- Closes the top of an open well in a river float, round an upright instrument tube, so that the current draws no air down and no water comes up.
- Tube: 51 mm across. It is slid and turned by hand now and then.
- Above: a flat plate with a 54 mm hole on the tube's axis.
- Below: a flat floor 2.5 mm under the plate. The well in it is 60 mm wide, its edge rounded to 6 mm.
- Nuts 7.9 mm across hang under the plate, centred 42.5 mm from the axis. A flush screw head, 9 mm across, lies at the same radius.
- Pressure: up to 2 kPa. Splash, sun and cold.
- It stays with the plate when that is lifted off.
- 100 a year.

Two kilopascals needs only light contact, and a stiff seal would drag on the tube. Soft closed-cell EPDM sponge takes up no water and is cut from sheet with a simple die.

At 4 mm thick it is squeezed to the 2.5 mm gap, which takes up unevenness in the floor. The bore is 49 mm, so it hugs the 51 mm tube by 1 mm a side and still lets it slide.

The outside is 75 mm. The nuts begin at 38.5 mm radius and the screw head at 38, so a larger ring would soon ride on them. The well's rounded edge leaves only about 1.3 mm of flat floor under the ring, but the sponge also follows the top of the round, for some 5 mm of contact in all. It is a plain ring, stuck to the plate.

CAD program (CadQuery, mm):

```python
"""Gasket."""

import cadquery as cq

GASKET_T, GASKET_D, GASKET_LIP = 4, 75, 1  # a ring round the well; its bore is tight on the profiler by the lip
TUBE_D = 51

# Closed-cell EPDM sponge, stuck under the plate and squeezed from 4 to 2.5 in the deck's recess. It shuts the well and hugs the profiler, so that
# the current draws no air down the well, and no water comes up under the plate.
gasket = (
    cq.Workplane("XY")
    .circle(GASKET_D / 2)
    .circle(TUBE_D / 2 - GASKET_LIP)
    .extrude(GASKET_T)
)

result = gasket
```
